Please design the guard that keeps a sewer crawler's camera head off walls and steps when it is folded down. It screws up against the flat underside of the hull's nose.

Datum: the middle of four M5 threads, at 15 and 45 mm each side. The flat runs from 10 mm ahead of them to 12 mm behind, where the hull steps down by 38 mm.

The head turns and tilts inside the guard. It reaches 74 mm to each side, about an axis 175 mm ahead of the datum, and no further than 240 mm ahead. That axis is 18 mm above the flat, so the head hangs 28 mm below the flat when it looks straight ahead and is upright, up to 40 mm when it turns, and up to 56 mm when it tilts as well. The small front wheels are close: 67 mm radius, axle 71 mm behind the datum and 13 mm above the flat, inner faces 71 mm from the centreline.

Worst load: the crawler drops its nose on the guard's tip, 125 N upward. It lives in sewage and gets scraped. Quantity: 100 a year.

A flat ring holds off walls, so I laser-cut it from 8 mm 304 plate. A bent tube would need a bending tool and welded feet.

The inside is 156 mm wide, 4 mm clear of the turning head on each side. The round nose ends 270 mm ahead of the screws, with its inner edge at 260, so there are 20 mm in front of the head.

The ring alone would not hold off low steps. The head hangs 20 mm below the ring when it looks straight ahead and is upright, up to 32 mm when turned, and up to 48 mm when tilted as well, so a low step, or the floor under a dropped nose, would meet the head first. So a tongue of the same plate, 10 mm wide and 30 mm deep, is welded upright under the middle of the nose. It ends level with the hull's belly, 10 mm below the upright head. Its top edge is bevelled and TIG-welded all round, then pickled, since heat tint would rust in sewage. A turned head still hangs up to 2 mm lower than the tongue, and a tilted one up to 18 mm, so it must look straight ahead and be upright when the crawler drives with it folded down.

The side bars are 10 mm wide. With 125 N at the tip, 260 mm from the hull's edge, the moment is 32 N·m. Two bars of 10 × 8 mm have 213 mm³, which gives about 150 MPa against a yield of 205.

The cross bar under the nose is 20 mm wide and takes four 5.5 mm holes. Its outer corners have a 42 mm radius: square ones would run into the small front tyres, and these pass them by about 3 mm.

The model, in OpenSCAD:

```openscad
// Hoop. Its origin is the middle of its row of screws, on the ring's lower face: the hull's flat lies at z = 8, and the nose points to -x.

$fn = 360;
eps = 0.01;

CLEAR = 5.5;  // M5
HOOP_X = -506;
HOOP_R = 88;
HOOP_BAR = 10;
HOOP_T = 8;
HOOP_SCREWS = [for (y = [-45, -15, 15, 45]) [-236, y]];
TONGUE_W = 10;
TONGUE_H = 30;  // it ends level with the hull's belly

tip = HOOP_X - HOOP_SCREWS[0][0];
back = HOOP_BAR;
front = tip + (HOOP_BAR - HOOP_T) / 2;

// A bar along +x with a round nose about the origin.
module nosed(r, length, corner) {
    hull() {
        circle(r);
        for (side = [-1, 1])
            translate([length - corner, side * (r - corner)])
                circle(corner);
    }
}

module ring() {
    linear_extrude(HOOP_T)
        translate([tip + HOOP_R, 0])
            difference() {
                nosed(HOOP_R, back - tip - HOOP_R, 42);
                nosed(HOOP_R - HOOP_BAR, -back - tip - HOOP_R, 24);
            }
}

// the tongue, of the same plate, welded on upright
module tongue() {
    translate([front, -TONGUE_W / 2, -TONGUE_H])
        cube([HOOP_T, TONGUE_W, TONGUE_H + HOOP_T / 2]);
}

difference() {
    union() {
        ring();
        tongue();
    }
    // in the cross bar under the nose
    for (s = HOOP_SCREWS)
        translate([0, s[1], -eps])
            cylinder(d = CLEAR, h = HOOP_T + 2 * eps);
}
```
